Two small shafts cross the hand of a robot's wrist, and each needs a housing that can be built up on the bench and slid in whole: 400 a year. Heights are from the axis of the forearm. For each shaft the hand has a 45 mm bore that ends at 88, then a recess 77 mm wide up to 98, with four M5 threads on a 60 mm circle in its floor. The bore at the hand's pivot starts at about 55, the other at 4. Each shaft runs in a 15 x 32 x 9 bearing from 28.5 to 37.5 and a 20 x 32 x 7 bearing from 91 to 98. Between them it is at most 20 mm thick. A gear wider than the recess turns on it from 99 up. One of the two sleeves also serves as the hand's pivot: a 45 x 68 x 12 bearing sits on it from 40 to 52, with up to 7 kN, and a 45 mm lip seal runs on it from 33 to 40. Oil must not leak along the bore.

Because one sleeve is a pivot, both are made to do that job, and one part serves twice. It is turned from C45, 69.5 mm long, with an outside of 44.98 mm that slides into the hand, carries the pivot bearing and gives the seal its track.

The pivot load acts 9 mm outside the hand's bore. 7 kN x 9 mm on a 45/27 mm section gives 63,000 / 7,790 = 8 MPa, so strength is no worry.

Both ends have 32 mm seats, and the 27 mm bore between them leaves shoulders that touch only the outer rings. The seats are ground in line, since the shaft's gears depend on it. A 76 x 10 mm flange fills the recess, with the four screw heads sunk 5 mm so that a gear can turn above. A groove 3 mm wide and 1.6 deep, at height 68, holds the O-ring that shuts the bore.

The part in CadQuery (millimetres):

```python
"""Bearing sleeve."""

import cadquery as cq

CLEARANCE = 5.5  # M5
HEAD_ROOM = 10
SHIM = 0.5
CORD_GROOVE = (1.6, 3)
LEAD = 0.6  # lead-in chamfer
PRESS = 0.02  # the outside is so much under the hand's bore, and slides in
M7 = 0.012
B6002_D, B6002_WIDTH = 32, 9
B6804_D, B6804_WIDTH = 32, 7
A6_MITRE_BACK = 28
COVER_Z = 98
SLEEVE_D, SLEEVE_FLANGE = 45, (76, 10)
SLEEVE_BORE = 27

SLEEVE_RING_Z, SLEEVE_GROOVE = 68, SLEEVE_D - 2 * CORD_GROOVE[0]  # an O-ring keeps the oil from leaking along the hand's bore

start = A6_MITRE_BACK + SHIM
r_bore = SLEEVE_BORE / 2
r_sleeve = (SLEEVE_D - PRESS) / 2
r_groove = SLEEVE_GROOVE / 2
r_flange = SLEEVE_FLANGE[0] / 2
r_lower = (B6002_D - M7) / 2
r_upper = (B6804_D - M7) / 2
groove_z0 = SLEEVE_RING_Z - CORD_GROOVE[1] / 2
groove_z1 = SLEEVE_RING_Z + CORD_GROOVE[1] / 2
flange_z = COVER_Z - SLEEVE_FLANGE[1]

SLEEVE_PROFILE = [
    # outside, from the lower end up
    (r_sleeve - LEAD, start),
    (r_sleeve, start + LEAD),
    (r_sleeve, groove_z0),
    (r_groove, groove_z0),
    (r_groove, groove_z1),
    (r_sleeve, groove_z1),
    (r_sleeve, flange_z),
    (r_flange, flange_z),
    (r_flange, COVER_Z - LEAD),
    (r_flange - LEAD, COVER_Z),
    # upper bearing seat
    (r_upper + LEAD, COVER_Z),
    (r_upper, COVER_Z - LEAD),
    (r_upper, COVER_Z - B6804_WIDTH),
    (r_bore, COVER_Z - B6804_WIDTH),
    # lower bearing seat
    (r_bore, start + B6002_WIDTH),
    (r_lower, start + B6002_WIDTH),
    (r_lower, start + LEAD),
    (r_lower + LEAD, start),
]

result = (
    cq.Workplane("XZ")
    .polyline(SLEEVE_PROFILE)
    .close()
    .revolve(360, (0, 0, 0), (0, 1, 0))
    # counterbored screw holes in the flange
    .faces(">Z")
    .workplane(origin=(0, 0, COVER_Z))
    .polarArray(60 / 2, 45, 360, 4)
    .cboreHole(CLEARANCE, HEAD_ROOM, 5)
)
```
